- One push key for two functions on a household robot: each end must work its own switch, never both.
- Datum: the middle of the key, on the deck's upper face; y runs along the key.
- Switches: at y = ±14.5 mm, tops 1.7 mm below the deck, 0.25 mm stroke, 1.6 N.
- Deck opening: 14 by 34 mm with round ends.
- Bezel on the deck: opening 20 by 40 mm with round ends. Below 2.9 mm height it widens to 22 by 42 mm.
- A groove 1.7 mm wide crosses the bezel's underside at y = 0, out to 12.4 mm each side, its centre 0.8 mm up.
- The surrounding skin is 4.5 mm above the deck.
- A hard thumb presses with 20 N over one switch.
- Quantity: 100,000 a year.

A rocker answers "one end at a time". Two round pivots, 1.6 mm thick, stand on the deck beside its opening, and the bezel's groove keeps them down. Tilting 1.33° moves a stem's outer edge 0.35 mm: 0.1 mm of free play, then the switch's 0.25 mm. The switch is the stop. The flange has 0.95 mm of room above and below, enough for 2.6°, so scatter in the mouldings does not block the stroke.

The key is polycarbonate, injection moulded and parted at its flange. The body is 19.6 by 39.6 mm, 0.2 mm clear of the bezel all round. The flange reaches 0.8 mm under the bezel, so the key cannot come out. The stems taper to 1.2 mm at the tip, where 20 N gives about 18 MPa.

A 1.3 mm dish guides the finger. The underside is hollowed by 0.8 mm, which leaves 1.25 mm under the deepest point.

The part in build123d (millimetres):

```python
"""Key. A rocker: it stands on the deck on two pivots across its middle, so that each end works its own switch alone. The switch is its stop: the flange has room to rock twice as far. Here z counts from the floor under the robot: the deck's upper face, the brief's datum, lies at z = 73.5."""

from math import atan2, degrees, hypot, radians, tan
from build123d import *

DRAFT = 0.6
PLAY = 0.2
DECK_Z = 73.5
TOP_Z = 78
KEY_W = 24
KEY_L = 44
BEZEL_W = 2
KEY_PITCH, KEY_FLANGE_T, KEY_ROOM = 29, 1, 0.95  # the switches lie under the key's ends; room under and over its flange
KEY_PIVOT_D = 1.6
KEY_LAP = 0.8
KEY_DISH = 1.3
KEY_BOARD_Z = 65.9
KEY_SWITCH_H = 4.3
KEY_FREE = 0.1
BOARD_T = 1.6
CUT = Mode.SUBTRACT
SIDES = (-1, 1)
ORIGIN = (0, 0)
ALONG_X = Plane.YZ


def outline(points):
    """A closed sketch through the points; a third number rounds that corner."""
    with BuildSketch() as sketch:
        Polygon(*[point[:2] for point in points], align=None)
        for point in points:
            if len(point) == 3 and point[2]:
                fillet(sketch.vertices().sort_by_distance((point[0], point[1], 0))[0], point[2])
    return sketch.sketch


def stadium(a, b, d):
    """A slot of width d whose end centres are a and b."""
    with BuildSketch() as sketch:
        with Locations(((a[0] + b[0]) / 2, (a[1] + b[1]) / 2)):
            SlotCenterToCenter(hypot(b[0] - a[0], b[1] - a[1]), d, rotation=degrees(atan2(b[1] - a[1], b[0] - a[0])))
    return sketch.sketch


def prism(sketch, start, end, lean=DRAFT, on=Plane.XY):
    """The sketch extruded from start to end; its sides lean in by lean degrees, or flare if that is negative."""
    way = on.z_dir * (1 if end > start else -1)
    with BuildPart() as part:
        extrude(on.offset(start) * sketch, amount=abs(end - start), dir=way)
        if lean:
            ends = part.faces().filter_by(on)
            draft([face for face in part.faces() if face not in ends], Plane(on.offset(start).origin, z_dir=way), lean)
    return part.part.solid()


def turned(profile, at=ORIGIN, on=Plane.XY):
    """A profile of (radius, height) revolved about the plane's normal through at."""
    with BuildPart() as part:
        revolve(Plane.XZ * outline(profile).face(), axis=Axis.Z)
    return part.part.solid().moved(on.location * Location(at))


def peg(at, d, start, end, lean=DRAFT, on=Plane.XY):
    tip = d / 2 - abs(end - start) * tan(radians(lean))
    return turned([(0, start), (d / 2, start), (tip, end), (0, end)], at, on)


def bore(at, d, start, end, on=Plane.XY):
    return peg(at, d, start, end, 0, on)


def both(*solids):
    """The solids and their mirror images on the robot's other side."""
    return [*solids, *[solid.mirror(Plane.YZ) for solid in solids]]


def pill(inset, y=0):
    """The key's outline, inset from the bezel's rim."""
    reach = (KEY_L - KEY_W) / 2
    return stadium((0, y - reach), (0, y + reach), KEY_W - 2 * inset)


KEY_PIVOT_Z, KEY_PIVOT_X = DECK_Z + KEY_PIVOT_D / 2, (8.2, 12.2)
KEY_FLANGE_Z = (DECK_Z + KEY_ROOM, DECK_Z + KEY_ROOM + KEY_FLANGE_T)
KEY_STEM_Z = KEY_BOARD_Z + BOARD_T + KEY_SWITCH_H + KEY_FREE

top, reach, half = TOP_Z - PLAY, (KEY_L - KEY_W) / 2, KEY_W / 2 - BEZEL_W - 0.8
dish_r = (half**2 + KEY_DISH**2) / (2 * KEY_DISH)
with BuildPart() as dish:
    with BuildSketch(Plane.XY.offset(top + dish_r - KEY_DISH)):
        SlotCenterToCenter(2 * reach, 2 * dish_r, rotation=90)
        split(bisect_by=Plane.YZ)
    revolve(axis=Axis((0, 0, top + dish_r - KEY_DISH), (0, 1, 0)))
with BuildPart() as part:
    add([prism(pill(BEZEL_W + PLAY), KEY_FLANGE_Z[1], top), prism(pill(BEZEL_W - KEY_LAP), *KEY_FLANGE_Z, 0)])
    add(dish.part, mode=CUT)
    add(prism(pill(BEZEL_W + 2), KEY_FLANGE_Z[0], KEY_FLANGE_Z[1] - PLAY, 10), mode=CUT)
    # stems and pivots
    add([peg((0, s * KEY_PITCH / 2), 2.2, KEY_FLANGE_Z[1], KEY_STEM_Z, 8) for s in SIDES])
    add(both(bore((0, KEY_PIVOT_Z), KEY_PIVOT_D, *KEY_PIVOT_X, ALONG_X)))

result = part.part
```
